- Motor leads leave a drone's arm through a hole in its top and enter the motor above. This part closes the gap between the two against rain.
- Datum: the crossing of the arm's axis and the motor's axis.
- The arm is a 30 mm round tube with a 16 mm hole, centred on the motor's axis.
- Above is a flat plate, its underside at 18 mm, with an 18 mm window on the same axis.
- Seal to that plate: a foam ring 24 mm outside, 15 mm inside and 3 mm thick, to be squeezed to 2 mm.
- Metal clamps stand on the arm at both sides, their near faces 14 mm from the motor's axis.
- No load but the foam's push; the clamps carry the motor.
- 160 a year.

One face must follow a cylinder and the other must hold a flat seal, in a small block with no load. At 160 a year that suits sintered PA12: the hollow underside costs nothing extra, and no mould is needed.

The block is 27.4 mm square, so it drops between the clamps with 0.3 mm on each side. The underside is hollowed to 30.05 mm and glues onto the tube.

A recess 24.2 mm wide has its floor at 16 mm, 2 mm under the plate, which gives the foam its squeeze. The rim around it ends at 17.8 mm. It stops 0.2 mm short, so the plate rests on its clamps and not on plastic.

The passage is 15 mm, the same as the foam's bore. Over the tube's crown only about 1 mm of material remains, which is enough because the tube backs it.

CAD program (build123d, mm):

```python
"""Lead saddle. Closes the leads' way from the tube to the pod"""

from build123d import *

X = Vector(1, 0, 0)
Z = Vector(0, 0, 1)
CUT = Mode.SUBTRACT
GASKET_GAP = 2
ARM_D = 30
LEAD_HOLE = 16
POD_CLAMP = dict(bore=ARM_D, width=52, height=18, thick=10, pitch=42, screw=3)
POD_Z = POD_CLAMP["height"]
SADDLE_W, SADDLE_FOOT, SADDLE_SEAT, SADDLE_RIM, POD_SEAL = 27.4, 9.5, POD_Z - GASKET_GAP, POD_Z - 0.2, (24, LEAD_HOLE - 1)


def at(point, z=Z, x=None):
    return Location(Plane(Vector(point), x_dir=x, z_dir=z))


def rod(d, start, way, length, mode=Mode.ADD):
    with Locations(at(start, way)):
        Cylinder(d / 2, length, align=(Align.CENTER, Align.CENTER, Align.MIN), mode=mode)


with BuildPart() as saddle:
    with BuildSketch(Plane.XY.offset(SADDLE_FOOT)):
        RectangleRounded(SADDLE_W, SADDLE_W, 1)
        Circle(POD_SEAL[1] / 2, mode=CUT)
    extrude(amount=SADDLE_RIM - SADDLE_FOOT)
    rod(POD_SEAL[0] + 0.2, Z * SADDLE_SEAT, Z, GASKET_GAP, CUT)
    rod(ARM_D + 0.05, -X * SADDLE_W, X, 2 * SADDLE_W, CUT)

result = saddle.part
```
